Inside a robot wrist, a short shaft lies on the bend axis. It takes the drive for the tool's rotation from a bevel gear at 90° and hands it to another bevel gear outside. Speed reaches 4,300 rpm and torque 2 N m at peak, the losses of the reducer behind it included. It runs in grease.

From the crossing of the two input axes, outward along the shaft (mm):
- the mating input gear has 13 straight teeth, module 2, 45° cone, 5 face;
- an adjusting shim, 0.5 nominal, lies at 24.5 to 25;
- ball bearings 10 × 19 × 5 stand at 25 to 30 and 40.5 to 45.5;
- a 1 mm play shim, bore 10, ends at 46.5, followed by a 0.5 mm shim, bore 8;
- the output gear has an 8.00 bore from 47 to 55.6 and a 2 mm keyway.

A neighbouring gear leaves a radius of 17 round the input end. The shaft goes in with its bearings, input end first, through a 29.97 bore. We build 400 a year.

The pinion has only 13 teeth, so a separate gear would have little metal left round a 10 mm bore. I make gear and shaft in one piece of 16MnCr5, turned, with the teeth milled gap by gap and then case-hardened and lapped with their mate. The teeth reach 28.3 mm across, inside the room given, and pass the bore with 1.7 to spare.

Diameters fall in one direction, so everything slides on from the far end. A 12.5 mm collar stops the first shim at 24.5. Next comes a seat ground to 10.005 for both bearings, up to 46.5. The last 8.5 mm are ground to 8.02, which presses the output gear on with 0.02 of interference.

A 6 mm keyseat, 1.2 deep, backs up that press fit. On the 6.8 mm left beneath it, 2 N m makes about 32 MPa. The step from 10 to 8 gives the output gear's shim a face to stop on.

Each ground seat ends in a groove at its shoulder, 0.5 wide and 0.2 deep. In a plain corner the wheel leaves a fillet, and the shims, with less than 0.02 of room all round, can't clear it, so they would not lie flat. With its broken edge the groove is 0.58 wide. Even the thinnest shim, 0.3, covers it together with the 0.3 chamfer in the bore of the bearing or gear behind. The smaller groove leaves 7.6 mm, still more than the keyseat does.

The part in FreeCAD (millimetres):

```python
"""Cross shaft. The two input axes cross at the origin, and the shaft runs outward along -z."""

import math
import FreeCAD as App
import Part
from FreeCAD import Vector

X = Vector(1, 0, 0)
Z = Vector(0, 0, 1)
TIGHT = 0.02
SEAT = 0.005  # k5: a ground shaft is so much over its size, and a bearing's bore so much under
SHIM = 0.5  # behind each bevel gear; the ring is picked from 0.3 to 0.7, to set the mesh
KEYS = {2: (1.2, 1), 3: (1.8, 1.4), 6: (3.5, 2.8)}  # DIN 6885 width: depth in the shaft, depth in the hub


def polar(r, angle):
    return r * math.cos(math.radians(angle)), r * math.sin(math.radians(angle))


class Keyseat:
    """A slot for a parallel key on the +x side of a shaft along z."""

    def __init__(self, shaft, width, length, middle):
        self.shaft = shaft
        self.width = width
        self.length = length
        self.middle = middle

    @property
    def floor(self):
        return self.shaft / 2 - KEYS[self.width][0]

    def solid(self):
        r = self.width / 2
        low = self.middle - self.length / 2
        high = self.middle + self.length / 2
        a = Vector(self.floor, -r, low + r)
        b = Vector(self.floor, r, low + r)
        c = Vector(self.floor, r, high - r)
        d = Vector(self.floor, -r, high - r)
        slot = Part.Wire([
            Part.Arc(a, Vector(self.floor, 0, low), b).toShape(),
            Part.LineSegment(b, c).toShape(),
            Part.Arc(c, Vector(self.floor, 0, high), d).toShape(),
            Part.LineSegment(d, a).toShape(),
        ])
        return Part.Face(slot).extrude(X * self.width)


def broken(steps, edge):
    """The half section (r, z) of a turned piece, from its (d, z) steps, with square outer corners chamfered."""
    inside = [(0, steps[-1][1]), (0, steps[0][1])]
    loop = [Vector(d / 2, z, 0) for d, z in steps + inside]
    out = []
    for a, p, b in zip([loop[-1], *loop], loop, [*loop[1:], loop[0]]):
        u, v = p - a, b - p
        c = min(edge, 0.4 * u.Length, 0.4 * v.Length)
        u.normalize()
        v.normalize()
        if p.x and u.cross(v).z > 0.999:
            out += [p - u * c, p + v * c]
        else:
            out.append(p)
    return [(p.x, p.y) for p in out]


def section(steps, edge):
    # on the -x side, so that the seam of the turned faces falls in a tooth gap
    points = [Vector(-r, 0, z) for r, z in broken(steps, edge)]
    return Part.Face(Part.makePolygon(points + points[:1]))


def stepped(start, *runs):
    """(d, z) steps from (d, z where that diameter ends) runs."""
    ends = [start, *(z for _, z in runs)]
    return [(d, z) for (d, z1), z0 in zip(runs, ends) for z in (z0, z1)]


def involute(r, base):
    pressure = math.acos(min(base / r, 1))
    return math.tan(pressure) - pressure


def gap_angle(r, teeth, module, backlash):
    """Half the angle of a tooth gap at radius r, 20 degree involute."""
    pitch = module * teeth / 2
    base = pitch * math.cos(math.radians(20))
    return math.pi / 2 / teeth + backlash / 2 / pitch - involute(pitch, base) + involute(r, base)


BEVEL_MODULE, ADDENDUM, DEDENDUM = 2, 1.6, 2.3
BEVEL_BACKLASH = 0.05  # 0.1 in each mesh, which its shims set
SLANT, SLANT_OUT = 35, 78  # the shaft that the output gear drives: its angle to the tool's axis, and where it meets the bend axis


class Bevel:
    """A straight bevel gear below its apex, which is the origin; a tooth stands on +x."""

    def __init__(self, teeth, angle, face):
        self.teeth = teeth
        self.angle = angle
        self.face = face

    @property
    def distance(self):
        return BEVEL_MODULE * self.teeth / 2 / math.sin(math.radians(self.angle))

    def point(self, across, above):
        """At the heel, so far from the middle of the tooth or gap on +x, and so far above the pitch cone."""
        c, s = polar(1, self.angle)
        return Vector(self.distance * s + above * c, across, above * s - self.distance * c)

    @property
    def front(self):
        return round(self.point(0, -DEDENDUM).z * (1 - self.face / self.distance), 1)

    @property
    def back(self):
        return round(self.point(0, -DEDENDUM).z - 1.2, 1)

    @property
    def rim(self):
        """The blank's (d, z) steps from its back to its front."""
        tip = self.point(0, ADDENDUM)
        return [(2 * tip.x, self.back), (2 * tip.x, tip.z), (2 * tip.x * self.front / tip.z, self.front)]

    def flank(self, above):
        """Half the gap's width and its height, at so much above the pitch cone."""
        virtual = self.teeth / math.cos(math.radians(self.angle))
        pitch = BEVEL_MODULE * virtual / 2
        high, across = polar(pitch + above, math.degrees(gap_angle(pitch + above, virtual, BEVEL_MODULE, BEVEL_BACKLASH)))
        return across, high - pitch

    def gap_wire(self, k):
        """Flank, root and flank of a gap, closed on top, at k times the heel's distance from the apex."""
        flanks = [self.flank(h) for h in (-ADDENDUM, 0.2, ADDENDUM + 0.8)]
        left, right = ([self.point(s * across, above) * k for across, above in flanks] for s in (-1, 1))
        root = self.point(0, -DEDENDUM) * k
        return Part.Wire([
            Part.Arc(left[2], left[1], left[0]).toShape(),
            Part.Arc(left[0], root, right[0]).toShape(),
            Part.Arc(right[0], right[1], right[2]).toShape(),
            Part.LineSegment(right[2], left[2]).toShape(),
        ])

    def gap(self):
        return Part.makeLoft([self.gap_wire(k) for k in (0.5, 1.4)], True, True)


CROSS_BEVEL = Bevel(13, 45, 5)
SLANT_BEVEL = Bevel(14, (90 - SLANT) / 2, 6)
SLEEVE_IN = 25
SLEEVE_OUT = 46.5
SLANT_HUB = SLEEVE_OUT - SLANT_OUT
SMALL_SEAT = 8
GROOVE_WIDE, GROOVE_DEEP = 0.5, 0.2  # where a ground seat meets its shoulder, so that the wheel leaves no fillet under the shim


def cut_teeth(blank, gear):
    gap = gear.gap()
    return blank.cut([gap.rotated(Vector(), Z, 360 * (k + 0.5) / gear.teeth) for k in range(gear.teeth)])


def pinion_shaft(gear, far_apex, shoulder):
    """A bevel pinion on a shank for two bearings; the far end takes a slant bevel whose apex lies at far_apex."""
    tip, seat = far_apex - SLANT_BEVEL.front, far_apex - SLANT_HUB
    small, large, collar = SMALL_SEAT + TIGHT, 10 + SEAT, shoulder + SHIM
    shape = stepped(tip, (small, seat - GROOVE_WIDE), (small - 2 * GROOVE_DEEP, seat),
                    (large, collar - GROOVE_WIDE), (large - 2 * GROOVE_DEEP, collar), (12.5, gear.back)) + gear.rim
    return shape, Keyseat(SMALL_SEAT, 2, 6, (tip + seat - SHIM) / 2)


CROSS_SHAFT_SHAPE, CROSS_KEY = pinion_shaft(CROSS_BEVEL, -SLANT_OUT, -SLEEVE_IN)


def make_pinion_shaft(gear, shape, key):
    shaft = section(shape, edge=0.3).revolve(Vector(), Z, 360)
    shaft = cut_teeth(shaft, gear)
    return shaft.cut(key.solid())


result = make_pinion_shaft(CROSS_BEVEL, CROSS_SHAFT_SHAPE, CROSS_KEY)
Part.show(result)
```
